We need a fixed axle for a free-running roller under a cable-climbing robot. Measure from the axle's middle. Two 608 bearings (8 x 22 x 7) sit in the roller with their outer faces at ±41 mm; between them the roller's bore is 11 mm. Two 6 mm thick arms hold the axle in reamed 8 mm holes, with their inner faces at ±49.5. A loose spacer fills the gap between each bearing's inner ring and its arm, and the arms have to be drawn tight against these stacks. The roller presses with up to 520 N, shared by both bearings. It works outdoors in dry weather, with drips from the cable, and gets no care. 120 a year.

The axle must locate two bearings, clamp the stacks and stay free of rust, so it is turned from ground bar in stainless 303. The middle is 10 mm thick: it clears the 11 mm bore and leaves a shoulder at ±34 for each inner ring.

The bearing seats are 8 mm. Outside them the journals drop to 7.95, so bearings, spacers and arms slide on easily. Each end stops at ±55, which is 0.5 mm inside the arm's outer face. A screw and washer in the end then pull on the arm and not on the axle. The M5 threads are 11 mm deep.

Each end carries 260 N at 15 mm from the arm's middle, or 3.9 N m. On 8 mm that is 78 MPa, which 303 bears well.

The model, in CadQuery:

```python
"""Idler axle."""

import math
import cadquery as cq

RUNNING_FIT = 0.05
LEAD_IN = 0.4
DISH_X = 41
BEARING_D = 8
BEARING_W = 7
AXLE_D, IDLER_THREAD = 10, 11
CHEEK_X = 49.5  # inner faces of the arms
ARM_T = 6
PITCH = {3: 0.5, 4: 0.7, 5: 0.8, 6: 1, 8: 1.25, 12: 1.5, 20: 1.5}


def blind(d, mouth, floor):
    """Half section of a blind thread, from the axis out to its last turn."""
    drill, end = (d - PITCH[d]) / 2, floor + math.copysign(1.5 * PITCH[d], floor - mouth)
    return [(0, end), (drill, end), (drill, floor), (d / 2, floor)]


BEARING_X = DISH_X  # outer faces of the bearings
SHOULDER_X = BEARING_X - BEARING_W


def end_to_end(half):
    """A (radius, z) section from its upper half."""
    return half + [(r, -z) for r, z in reversed(half)]


def journal(end):
    """Half section of an axle from its shoulder to the end of the seat for bearing, spacer and arm."""
    seat, free = BEARING_D / 2, (BEARING_D - RUNNING_FIT) / 2
    return [
        (AXLE_D / 2, SHOULDER_X),
        (seat, SHOULDER_X),
        (seat, BEARING_X),
        (free, BEARING_X + 0.5),
        (free, end - LEAD_IN),
        (free - LEAD_IN, end),
    ]


IDLER_AXLE_HALF = CHEEK_X + ARM_T - 0.5
profile = end_to_end(
    blind(5, IDLER_AXLE_HALF, IDLER_AXLE_HALF - IDLER_THREAD)
    + [(2.5, IDLER_AXLE_HALF)]
    + journal(IDLER_AXLE_HALF)[::-1]
)

result = cq.Workplane("XZ").polyline(profile).close().revolve(360, (0, 0, 0), (0, 1, 0))
```
